All control units of a 24 V guided vehicle go on one plate, wired on the bench and then put into the cabinet from behind. The rear opening is 708 mm wide. Inside, the cabinet's front wall is 364 mm high from its foot to the roof, and the space below is open. The wall has four M5 screw points: 316 mm each side of centre at 20 mm above its foot, and 342 mm each side at 300 mm. At each, a tapped spacer 15 mm long keeps the plate off the wall.

Units, width x height, each with an M4 screw 7 mm beyond either side: four motor drivers 70 x 130; contactor 50 x 70; fuse block 40 x 90; return block 40 x 70; controller 160 x 90; safety relay 72 x 90; converter 60 x 90; radio 40 x 80; resistor 30 x 24. A circuit board needs M3 points 130 x 90 mm apart. Together they weigh about 5 kg. The heavy battery leads come up from below. The drivers give off heat, and the vehicle jolts over sills. Build rate: 60 a year.

The opening sets the width: 704 mm passes with 2 mm each side. At 332 mm high, the plate holds two rows of units and stays 22 mm below the roof.

Galvanised sheet needs no paint, so the drivers sit on bare metal and shed heat into it. It is 4 mm thick so that the holes can be tapped directly. An M4 thread gets more than five turns, and no loose nuts are needed behind the plate once it is in place.

The drivers, contactor, fuse and return block stand in the lower row, where the heavy leads stay short. Controller, relay, radio, circuit board and converter stand above. The outline and all holes are cut by laser in one setting, then 24 holes are tapped M4 and four M3.

CAD program (build123d, mm):

```python
"""Electronics plate. x runs across from the vehicle's centre, y up from the floor; the foot of the cabinet's wall lies at y = 348. The units sit on the face at z = 0."""

from build123d import *

SIDES = (-1, 1)
CLEAR = {3: 3.4, 4: 4.5, 5: 5.5, 6: 6.6, 8: 9, 12: 13.5}  # ISO 273 clearance holes
EAR = 7
PLATE_X = 352
PLATE_Z = (358, 690)
PLATE_T = 4
PLATE_SCREWS = [(s * x, z) for s in SIDES for x, z in ((316, 368), (342, 648))]
MODULES = {"Motor driver": ((70, 130, 45), [(x, 450) for x in (-235, -135, -35, 65)]), "Contactor": ((50, 70, 60), [(155, 450)]),
           "Main fuse": ((40, 90, 32), [(232, 450)]), "Return block": ((40, 70, 40), [(312, 450)]),
           "Controller": ((160, 90, 45), [(-245, 625)]), "Safety relay": ((72, 90, 70), [(-100, 625)]),
           "Converter": ((60, 90, 35), [(245, 625)]), "Radio": ((40, 80, 28), [(-15, 625)]), "Precharge resistor": ((30, 24, 20), [(196, 550)])}
PCB_AT = (110, 620)
PCB_HOLES = (130, 90)


def corners(u, v):
    return [(s * u / 2, t * v / 2) for s in SIDES for t in SIDES]


def outline(points):
    """A sketch through corners (u, v) or (u, v, radius)."""
    with BuildSketch(mode=Mode.PRIVATE) as sketch:
        Polygon(*[p[:2] for p in points], align=None)
        for u, v, radius in (p for p in points if len(p) > 2):
            fillet(sketch.vertices().sort_by_distance((u, v, 0))[0], radius)
    return sketch.sketch


def boss(d, start, end, points=((0, 0),), plane=Plane.XY, mode=Mode.ADD):
    with Locations(*[plane.location * Pos(u, v, (start + end) / 2) for u, v in points]):
        Cylinder(d / 2, abs(end - start), mode=mode)


def holes(d, points=((0, 0),), plane=Plane.XY, span=(-100, 100)):
    boss(d, *span, points, plane, Mode.SUBTRACT)


MODULE_SCREWS = [(x + s * (size[0] / 2 + EAR), z) for size, places in MODULES.values() for x, z in places for s in SIDES]
PCB_SCREWS = [(PCB_AT[0] + u, PCB_AT[1] + v) for u, v in corners(*PCB_HOLES)]

with BuildPart() as part:
    extrude(outline([(-PLATE_X, PLATE_Z[0], 5), (PLATE_X, PLATE_Z[0], 5), (PLATE_X, PLATE_Z[1], 5), (-PLATE_X, PLATE_Z[1], 5)]), PLATE_T)
    holes(CLEAR[5], PLATE_SCREWS)
    holes(4, MODULE_SCREWS)
    holes(3, PCB_SCREWS)

result = part.part
```
